This part joins a robot's forearm to the hollow reducer that rolls it. Datum: reducer's output face, z = 0, z toward the forearm, sizes in mm.

- Reducer: centring recess 36 diameter, 3 deep; eight M4 on a 46 circle. Its input shaft, 26 diameter, stands 1 proud and spins fast.
- Forearm: flange face at z 32, 136 diameter, recess 60 diameter and 4 deep, six holes for M6 on 116, the first at 30°.
- Housing round the reducer: ends at z 15, bore 100. Its end has a recess 128 diameter and 3 deep, which clears the flag's screw heads, and a curved slot 18 wide at radius 55, down to z 1, in which the stop pin runs.
- On the axis: hold a 14 diameter cable tube, 240 long, at one end.
- Toward the reducer: an 8 diameter stop pin at radius 55, 240°, and a sensor flag on two M3, 10 apart, at radius 60, 162°.

Torque peaks at 49 N·m and bending at 60 N·m. Sixty a year, used indoors.

Everything here centres on one axis, so it is a turned part. I use 6061-T6, since its weight hangs on the arm.

A 35.98 mm spigot, 2.5 mm long, enters the reducer. A 59.96 mm pilot, 3 mm high, enters the forearm. A 70 mm body passes through the housing's bore, and a 136 mm ring from z 18 to 32 carries the forearm. That leaves 3 mm to the housing. The ring's 14 mm gives the M6 threads more than two diameters.

The M4 heads sink into deep counterbores, with 10.5 mm of metal under them, so the forearm seats flat. At 5 kN each they pass 8 × 5 kN × 0.15 × 23 mm = 138 N·m by friction.

A 28 mm recess clears the spinning shaft. The cable tube is bonded into a bore 33 mm long, which keeps it straight. The pin is pressed through the ring.

The part in OpenSCAD (millimetres):

```openscad
// Roll hub.

$fn = 96;
eps = 0.01;

CLEAR_4 = 4.5;  // clearance holes
COUNTERBORE_4 = 8;  // for cap screws' heads
LEAD_IN = 0.5;  // chamfer at seats and spigots
SLIP = 0.04;  // play of a spigot in its seat, taken off the spigot
CLOSE = 0.02;  // play of the pilots that centre a strain wave set or a servo
TIGHT = 0.02;
ROLL_SWING = 150;
UNIT_20_FACE = 19;
UNIT_20_OUT_CIRCLE = 46;
UNIT_20_OUT_COUNT = 8;
UNIT_20_PILOT = 36;
UNIT_SPIGOT = 2.5;
FLAG_HOLES = 10;
FLAG_TONGUE = 8;

// The angle from a flag to its limit sensor: the flag's edge reaches the eye at the end of the range.
function trip(swing, radius) = swing + round(10 * (FLAG_TONGUE / 2 / radius) * 180 / PI) / 10;

ROLL_SEAT_X = 150;
ROLL_SENSOR_ANGLE = 135;  // from the top toward the right side
ROLL_SENSOR_R = 80;
ROLL_TRIP = trip(ROLL_SWING, ROLL_SENSOR_R);
ROLL_HUB_X = ROLL_SEAT_X + UNIT_20_FACE;
RING_X = 187;
FLANGE_X = 201;
FLANGE_R = 68;
FLANGE_PILOT = 60;
FLANGE_CIRCLE = 116;
ROLL_HUB_GRIP = 10.5;
ROLL_FLAG_ANGLE = 180 + ROLL_SENSOR_ANGLE - ROLL_TRIP;
ROLL_FLAG_R = 60;
ROLL_STOP_RADIUS = 55;
ROLL_STOP_ANGLE = 240;
ROLL_STOP_PIN = 8;
LINER = 14;
LINER_PLAY = 0.1;

RING_FROM = RING_X - ROLL_HUB_X;
RING_TO = FLANGE_X - ROLL_HUB_X;
TOP = RING_TO + 3;

ROLL_HUB_PROFILE = [
    [14, -UNIT_SPIGOT, 0.3],
    [(UNIT_20_PILOT - CLOSE) / 2, -UNIT_SPIGOT, 0.3],
    [(UNIT_20_PILOT - CLOSE) / 2, 0],
    [35, 0, LEAD_IN],
    [35, RING_FROM],
    [FLANGE_R, RING_FROM, LEAD_IN],
    [FLANGE_R, RING_TO, LEAD_IN],
    [(FLANGE_PILOT - SLIP) / 2, RING_TO],
    [(FLANGE_PILOT - SLIP) / 2, TOP, LEAD_IN],
    [(LINER + LINER_PLAY) / 2, TOP, LEAD_IN],
    [(LINER + LINER_PLAY) / 2, 2],
    [14, 2]
];

function xy(corner) = [corner[0], corner[1]];

function toward(from, to, distance) = from + distance * (to - from) / norm(to - from);

// A lathe profile of [radius, z] or [radius, z, chamfer] corners, with the chamfers drawn out.
function chamfered(profile) = let (n = len(profile)) [
    for (i = [0 : n - 1])
        for (step = len(profile[i]) == 3 ? [n - 1, 1] : [0])
            step == 0
                ? profile[i]
                : toward(xy(profile[i]), xy(profile[(i + step) % n]), profile[i][2])
];

module ring(circle, count, start = 0) {
    for (k = [0 : count - 1])
        rotate([0, 0, start + 360 * k / count])
            translate([circle / 2, 0, 0])
                children();
}

module hole(diameter, from, to) {
    translate([0, 0, from])
        cylinder(d = diameter, h = to - from);
}

difference() {
    rotate_extrude($fn = 192)
        polygon(chamfered(ROLL_HUB_PROFILE));

    ring(UNIT_20_OUT_CIRCLE, UNIT_20_OUT_COUNT) {
        hole(CLEAR_4, -eps, TOP + eps);
        hole(COUNTERBORE_4, ROLL_HUB_GRIP, TOP + eps);
    }

    ring(FLANGE_CIRCLE, 6, 30)
        hole(6, RING_FROM - eps, RING_TO + eps);

    // the flag's screws, from behind the flange
    rotate([0, 0, ROLL_FLAG_ANGLE])
        for (y = [-FLAG_HOLES / 2, FLAG_HOLES / 2])
            translate([ROLL_FLAG_R, y, 0])
                hole(3, RING_FROM - eps, RING_FROM + 6);

    // the stop pin
    rotate([0, 0, ROLL_STOP_ANGLE])
        translate([ROLL_STOP_RADIUS, 0, 0])
            hole(ROLL_STOP_PIN - TIGHT, RING_FROM - eps, RING_TO + eps);
}
```
